Under the control board of a servo lies a metal floor, and soldered motor tabs point down at it. Keep the two electrically apart, 1,500 times a year.

Heights are from that floor. The tab ends are at 0.7 and the board's underside at 1.3. The floor is 61.2 x 26.2 with a raised ledge all round. Its corners are cut off at 45 degrees, about 3.5 from the axes of four case screws on 58 x 23. A self-adhesive foam pad, 20 x 18 and 1.5 thick when free, will be stuck on top to push the board upward, and it needs a smooth base. The case can reach 80 °C. The supply is 9 V at most.

I cover the whole floor, not just the spots under the tabs. A full sheet is located by the ledge around it and needs no glue, and it also guards against any other joint on the board's underside.

Polyester film stands the heat and gives the foam's adhesive a smooth face. At 0.25 thick it lies flat and leaves 0.45 below the tabs.

The outline follows the floor with 0.2 of play all round: 60.8 x 25.8, with the corners cut to match. It drops in without buckling and can't slide far enough to uncover the metal under the tabs.

There are no holes and no narrow features, so a simple steel-rule die cuts one sheet a stroke.

The part in OpenSCAD (millimetres):

```openscad
// Insulating sheet.

$fn = 96;

body_l = 65;
body_w = 30;
corner_r = 2;
skirt = 0.8;
screw_x = 23;
screw_y = 58;
cover_post_wall = 3.5;
board_play = 0.2;
ledge_w = 0.9;
board_l = body_l - 2 * (skirt + board_play);
board_w = body_w - 2 * (skirt + board_play);
insulator_t = 0.25;

// A rectangle whose corners are cut off, post_wall short of the case screws.
module cut_corners(width, length, post_wall) {
    x = width / 2;
    y = length / 2;
    reach = round(10 * ((screw_x + screw_y) / 2 - post_wall * sqrt(2))) / 10;
    half = [[reach - y, -y], [x, x - reach], [x, reach - x], [reach - y, y]];
    polygon(concat(half, [for (p = half) -p]));
}

module octagon(radius = corner_r) {
    offset(r = radius) offset(delta = -radius) children();
}

module insulator_outline() {
    inset = 2 * (ledge_w + board_play);
    octagon()
        cut_corners(board_w - inset, board_l - inset, cover_post_wall + board_play);
}

linear_extrude(height = insulator_t) insulator_outline();
```
